When a warehouse robot raises its lifting plate, a gap opens between the plate and the body cover. A skirt round the plate must close it against hands and dropped goods.

Heights are from the plate's top face. The plate is round, 600 mm across and 15 mm thick. Above it turns a 660 mm load disc, whose underside is at +34 mm. The cover has a round opening of 616 mm. Its upper face is at +32 mm with the lift down and at -28 mm with the lift up. Two emergency stop buttons, 450 mm from the plate's centre, stand 3 mm above that face. With the lift down, leads pass under the plate's edge at -40 mm and lower.

The skirt carries no load beyond a knock. It moves 60 mm up and down with the plate and must not rub on disc or cover. Fitters want to remove it without taking off the load disc. Allow for 1,000 robots a year; if you split the skirt, tell us the number of pieces.

I split the skirt into two equal halves, 2,000 pieces a year. With the lift up, the whole skirt stands above the cover. Each half can then be unscrewed, raised by 3.5 mm to pass anything that stands up from the cover, and drawn off sideways under the disc, which a full ring could not.

It runs from -28 to +30 mm. The lower edge is level with the cover's upper face at the top of the stroke, so no slot opens under it. The upper edge stays 4 mm below the turning disc. With the lift down it clears the leads by 12 mm.

The sheet is 1.5 mm DC01, laser-cut flat with its holes and then rolled to an inner radius of 300 mm against the plate's rim. Its outside is 6.5 mm from the cover's opening, enough for low screw heads. Each half has three 4.5 mm holes, at the middle and 75 degrees to each side, level with the middle of the plate's edge. A gap of 2 mm at each joint allows for rolling errors.

The part in build123d (millimetres):

```python
"""One half of the skirt, with the lift down. z = 0 is the ground; the plate's top face is at z = 239."""

from math import cos, radians, sin
from build123d import *

def polar(r, angle):
    return (r * cos(radians(angle)), r * sin(radians(angle)))


OPENING_R = 308  # the lift rises through it
THICK = 15
LIFT_Z, LIFT_D = 224, 600
SKIRT_T, SKIRT_Z, SKIRT_H, SKIRT_HALF, SKIRT_SCREWS = 1.5, 211, 58, 89.8, (-75, 0, 75)
CUT = Mode.SUBTRACT


def boss(d, z0, z1, at=((0, 0),), plane=Plane.XY, mode=Mode.ADD):
    with Locations(*[plane.location * Pos(x, y, (z0 + z1) / 2) for x, y in at]):
        Cylinder(d / 2, abs(z1 - z0), mode=mode)


def holes(d, z0, z1, at=((0, 0),), plane=Plane.XY):
    boss(d, z0, z1, at, plane, CUT)


def outline(points, plane=Plane.XY):
    return plane * Face(Wire.make_polygon([(*p, 0) for p in points]))


def sector(profile, middle, half, mode=Mode.ADD):
    """Revolves a profile of (radius, z) through half degrees to each side of middle."""
    revolve(outline(profile, Plane.XZ).rotate(Axis.Z, middle - half), Axis.Z, 2 * half, mode=mode)


def box_profile(a0, a1, b0, b1):
    return [(a0, b0), (a1, b0), (a1, b1), (a0, b1)]


def radial(angle):
    return Plane((0, 0, 0), x_dir=(*polar(1, angle + 90), 0), z_dir=(*polar(1, angle), 0))


with BuildPart() as p:
    sector(box_profile(LIFT_D / 2, LIFT_D / 2 + SKIRT_T, SKIRT_Z, SKIRT_Z + SKIRT_H), 0, SKIRT_HALF)
    for a in SKIRT_SCREWS:
        holes(4.5, LIFT_D / 2 - 1, OPENING_R, [(0, LIFT_Z + THICK / 2)], radial(a))

result = p.part
```
